In a robot's wrist, a small round motor drives the reducer in front of it directly. Both sit in one stepped bore: 39.4 mm for the motor, then 56 mm from a shoulder outward. This part hangs the 38 mm motor in its bore and gives the reducer its seat, 5 mm in front of the shoulder. The motor has a 20 mm pilot, 2 mm high, and four M3 threads, 6 mm deep, on a 29 mm circle. The reducer's housing, 56 mm across with a 28 mm opening, lies flat on the part, and six M3 screws on a 48 mm circle clamp the whole stack to the wrist. The reducer's output torque peaks at 8.3 N m. Motor and reducer must share one axis. Quantity: 400 a year.

The job is to centre two things on one axis, so the part is a disc turned from 6061. Its 55.96 mm rim fits the wrist's 56 mm bore, and its 20 mm hole takes the motor's pilot. A chamfer leads in at each.

The thickness is the 5 mm between shoulder and seat. The motor's four screws come from the reducer's side, and their heads lie partly under the reducer's housing, so they are countersunk flush. About 3 mm of metal stays under each head, and an M3 × 10 screw reaches 5 mm into the motor.

Six 3.4 mm holes on the 48 mm circle let the clamping screws through. They are turned 15° from the nearest motor screws, which leaves more than 5 mm of metal between a hole and a countersink. The clamped stack passes the torque to the wrist by friction.

The model, in CadQuery:

```python
"""J6 plate."""

import cadquery as cq

LEAD = 0.5  # lead-in chamfers
CLEAR = {2.5: 2.9, 3: 3.4, 4: 4.5, 5: 5.5, 6: 6.6, 8: 9}
SUNK_HEAD = {3: (6.72, 2), 4: (8.96, 2.5)}  # ISO 10642: head, key
MOTOR_WRIST = {"pilot_d": 20, "pcd": 29}
UNIT_11 = {"od": 56, "pcd": 48, "n": 6}
J6_MOTOR_X = 44
J6_SEAT = 49

J6_PLATE_T = J6_SEAT - J6_MOTOR_X
outside = [(UNIT_11["od"] / 2 - LEAD, 0), (UNIT_11["od"] / 2 - 0.02, LEAD), (UNIT_11["od"] / 2 - 0.02, J6_PLATE_T)]
bore = [(MOTOR_WRIST["pilot_d"] / 2 + LEAD, 0), (MOTOR_WRIST["pilot_d"] / 2, LEAD), (MOTOR_WRIST["pilot_d"] / 2, J6_PLATE_T)]

piece = cq.Workplane("XZ").polyline([*outside, *bore[::-1]]).close().revolve(360, (0, 0, 0), (0, 1, 0))

# motor
piece = (
    piece.copyWorkplane(cq.Workplane("XY", origin=(0, 0, J6_PLATE_T)))
    .polarArray(MOTOR_WRIST["pcd"] / 2, 45, 360, 4)
    .cskHole(CLEAR[3], SUNK_HEAD[3][0] + 0.04, 90)
)

# through screws
piece = (
    piece.copyWorkplane(cq.Workplane("XY", origin=(0, 0, J6_PLATE_T)))
    .polarArray(UNIT_11["pcd"] / 2, 30, 360, UNIT_11["n"])
    .hole(CLEAR[3])
)

result = piece
```
